- Joins a vacuum gripper to a robot's tool face and holds it clear below.
- Tool face, the datum: 100 mm centring bore 8 mm deep; six M10 threads and one 10 mm pin hole, all on a 160 mm circle, the pin hole midway between two threads.
- Gripper deck: a 10 mm plate with four 11 mm holes on a 64 mm circle and two 10 mm pin holes 32 mm either side of the centre, on a line square to the radius through the tool face's pin hole; the four holes lie at 45° to that line. Its screws come from below.
- On the deck stand valves 58 mm high and a hose post 97 mm high, whose middle is 72 mm from the axis.
- The hose, 26 mm thick, winds round this part as the tool turns 300° either way.
- Moving mass below: 40 kg with a carton, at up to 24 m/s² sideways, about 350 mm under the tool face.
- Make 400 a year.

The hose decides the shape: it needs a smooth round neck, with height for the post. That makes a turned part, in 6061-T6 because its weight counts against the payload.

The neck is 90 mm in diameter and the deck lies 144 mm below the tool face. Under the 14 mm flange, the M10 heads still clear the post by 23 mm. Bending is 40 × 24 × 0.35 = 336 N m, or about 5 MPa in the neck with its 25 mm bore.

A 99.98 mm spigot, 6 mm high, centres the 184 mm flange, and a single pin hole sets its angle. The lower end has four M10 threads, 22 mm deep, and two reamed pin holes. One takes a round pin, the other a flattened one, so small errors in pitch do not jam. Holes are drilled in a jig and the part is powder coated, with the spigot, both joint faces, the pin holes, the threads and the six screw heads' seats under the flange masked: 0.06 mm of powder a side would make the spigot 100.1 mm, too big for its bore, and powder under the heads would creep and slacken the screws.

The model, in OpenSCAD:

```openscad
/* Gripper adapter. */

$fn = 96;

LEAD_IN = 0.8;
SNUG = 0.02;
DOWEL = [10, 20];
SHANK_LONG = 8;  // of a diamond pin: it stands in a blind hole
SCREW = 10;
PITCH = 1.5;
CLEAR = 11;
DRILL_POINT = 140;

TOOL_PCD = 160;
DISC_BORE = 100;
ADAPTER_LONG = 144;
ADAPTER_FLANGE = 14;
FLANGE_D = 184;
NECK_D = 90;
NECK_PCD = 64;
BORE_D = 25;
SPIGOT = 6;
TAP_DEPTH = 22;
eps = 1;

function point_of(d) = d / 2 / tan(DRILL_POINT / 2);

module circle_of(pcd, count, start = 0)
    for (k = [0 : count - 1])
        rotate(start + 360 * k / count) translate([pcd / 2, 0, 0]) children();

// A hole down from z = 0, with a drill point at its end
module drilled(d, depth)
    rotate_extrude()
        polygon([[0, -depth - point_of(d)], [d / 2, -depth], [d / 2, eps], [0, eps]]);

// The hole that is drilled for a tap, opened to the thread's diameter
module tapped(d, depth, pitch) {
    drilled(d - pitch, depth + 2 * pitch);
    translate([0, 0, -depth]) cylinder(d = d, h = depth + eps);
}

module turned() {
    neck = NECK_D / 2;
    flange = FLANGE_D / 2;
    spigot = (DISC_BORE - SNUG) / 2;
    bore = BORE_D / 2;
    rotate_extrude($fn = 192)
        polygon([
            // outside
            [neck - LEAD_IN, -ADAPTER_LONG],
            [neck, -ADAPTER_LONG + LEAD_IN],
            [neck, -ADAPTER_FLANGE],
            [flange - LEAD_IN, -ADAPTER_FLANGE],
            [flange, -ADAPTER_FLANGE + LEAD_IN],
            [flange, -LEAD_IN],
            [flange - LEAD_IN, 0],
            [spigot, 0],
            [spigot, SPIGOT - LEAD_IN],
            [spigot - LEAD_IN, SPIGOT],
            // inside
            [bore + LEAD_IN, SPIGOT],
            [bore, SPIGOT - LEAD_IN],
            [bore, -ADAPTER_LONG + LEAD_IN],
            [bore + LEAD_IN, -ADAPTER_LONG]
        ]);
}

difference() {
    turned();

    // flange holes
    circle_of(TOOL_PCD, 6, 30) drilled(CLEAR, ADAPTER_FLANGE + 1);

    // neck screws
    translate([0, 0, -ADAPTER_LONG]) mirror([0, 0, 1])
        circle_of(NECK_PCD, 4, 45) tapped(SCREW, TAP_DEPTH, PITCH);

    // dowel holes
    translate([TOOL_PCD / 2, 0, 0]) drilled(DOWEL[0], SHANK_LONG);
    translate([0, NECK_PCD / 2, -ADAPTER_LONG]) mirror([0, 0, 1])
        drilled(DOWEL[0], DOWEL[1] / 2);
    translate([0, -NECK_PCD / 2, -ADAPTER_LONG]) mirror([0, 0, 1])
        drilled(DOWEL[0], SHANK_LONG);
}
```
